This member ties the two cast feet of a rolling instrument stand together and carries a foot pedal at its middle. The hub axes are 1,060 mm apart. Each end of the member is closed by a threaded end piece that adds 10 mm to its length, and the outer face of that piece lies 13 mm beyond the hub axis. The hubs have room for a section up to 30 mm across. Two pedal brackets hang from it 28 mm either side of the middle, and a brace is clamped round it 200 mm either side of the middle. The pedal pulls upward with about 110 N at every stroke, and with 355 N if its strap is badly set. It lives near the floor in schools, among dust and damp cloths; 400 are needed a year.

The length follows from the hubs: 1,060 + 2 × 13 − 2 × 10 = 1,066 mm.

I take the 355 N at mid-span and ignore the help of the braces: 355 × 1,060/4 = 94 N·m. A round steel tube of 25 × 2 mm has a section modulus of 770 mm³, so it sees 122 MPa against a yield of 235 for S235. A 20 × 2 mm tube would see 203 MPa and bend about twice as far, so I stay with 25 mm, which still fits the hubs.

Round suits the clamped braces and lets the hubs be drilled for it. S235 welds readily to the end pieces and brackets. The tube is sawn square and left plain, with no holes in the span to weaken it. Welding comes first and powder coating after, so that the coat covers the beads.

CAD program (OpenSCAD, mm):

```openscad
// Crossbar.

$fn = 96;

COLUMN_X = 530;
CROSSBAR_D = 25;
CROSSBAR_WALL = 2;
SOCKET_X = 13;
NUT_FLANGE = 10;
CROSSBAR_L = 2 * (COLUMN_X + SOCKET_X - NUT_FLANGE);

d = CROSSBAR_D;
bore = CROSSBAR_D - 2 * CROSSBAR_WALL;
bottom = -CROSSBAR_L / 2;

translate([0, 0, bottom])
    linear_extrude(height = CROSSBAR_L)
        difference() {
            circle(d = d);
            circle(d = bore);
        }
```
